Background: in a small bus's front suspension an air strut carries the weight. This arm only holds the foot of the wheel carrier in place, sideways and lengthways, while it rises and falls.

Measured outward from the pivot line, in the plane through pivots and ball:
- Two pivot sleeves, 45 mm diameter and 50 long, lie on the pivot line, centred 130 mm either side of the middle.
- The ball is 405 mm out. Its joint has a flat flange that lies 5 mm below this plane, with three 12.5 mm holes: one at 358 on the middle line, two at 302, 22 mm either side. The ball's round housing, 49 mm in diameter, stands up through this plane, and the arm must stop short of it.
- Load at the ball: 9.6 kN lengthways in braking, 7.4 kN sideways in a bend.
- Mechanics handle it; stones and salt reach it.
- 200 a year.

All the load lies in one plane, so a flat plate on that plane does the work without being bent out of it. I use 10 mm S355, laser-cut. Half its thickness below the plane brings its underside exactly on to the ball joint's flange.

The outline is an A. Two legs end in 44 mm wide roots, cut 22.5 mm from the pivot line so that they butt on the sleeves for welding. A notch between the legs runs out to 180 mm. The braking load then reaches each pivot almost straight along a leg.

The tightest section is across the two inner bolt holes: 9.6 kN × 103 mm = 0.99 kN m on a plate 95 mm wide, less the holes, gives 80 MPa.

The outline's edges get a 0.3 mm break, brushed by hand, so they do not cut and the paint holds.

The model, in FreeCAD:

```python
"""Lower arm. y runs outward from the wheel's seat on the hub: the pivot line lies at y = -530, the ball at y = -125, and the plane through both at z = 5."""

import math
import FreeCAD as App
import Part
from FreeCAD import Vector

EDGE_BREAK, BOLT_HOLE = 0.3, 15  # the chamfer on cut edges that a hand meets; holes up to this size are covered by their bolts
BALL = Vector(0, -135, -125)
PIVOT_Z = -530
BUSH_X = 130
BALL_BOLTS = [(0, -172), (-22, -228), (22, -228)]
ARM_SLEEVE = dict(outside=[(45, 50)])


def lower_arm_blank():
    root = PIVOT_Z + ARM_SLEEVE["outside"][0][0] / 2
    half = [(26, BALL.z - 28), (46, -225), (BUSH_X + 22, root + 40), (BUSH_X + 22, root), (BUSH_X - 22, root), (BUSH_X - 40, root + 40), (12, -350)]
    points = [Vector(x, y, 0) for x, y in half + [(-x, y) for x, y in half[::-1]]]
    outline = Part.makePolygon(points + points[:1])
    plate = Part.Face(outline).extrude(Vector(0, 0, 10))
    holes = [Part.makeCylinder(12.5 / 2, 12, Vector(x, y, -1)) for x, y in BALL_BOLTS]
    return plate.cut(holes)


blank = lower_arm_blank()

sides = [face for face in blank.Faces if face.BoundBox.ZLength < 0.1]
wires = [wire for side in sides for wire in side.Wires if wire.Length > math.pi * BOLT_HOLE]
result = blank.makeChamfer(EDGE_BREAK, [edge for wire in wires for edge in wire.Edges])
Part.show(result)
```
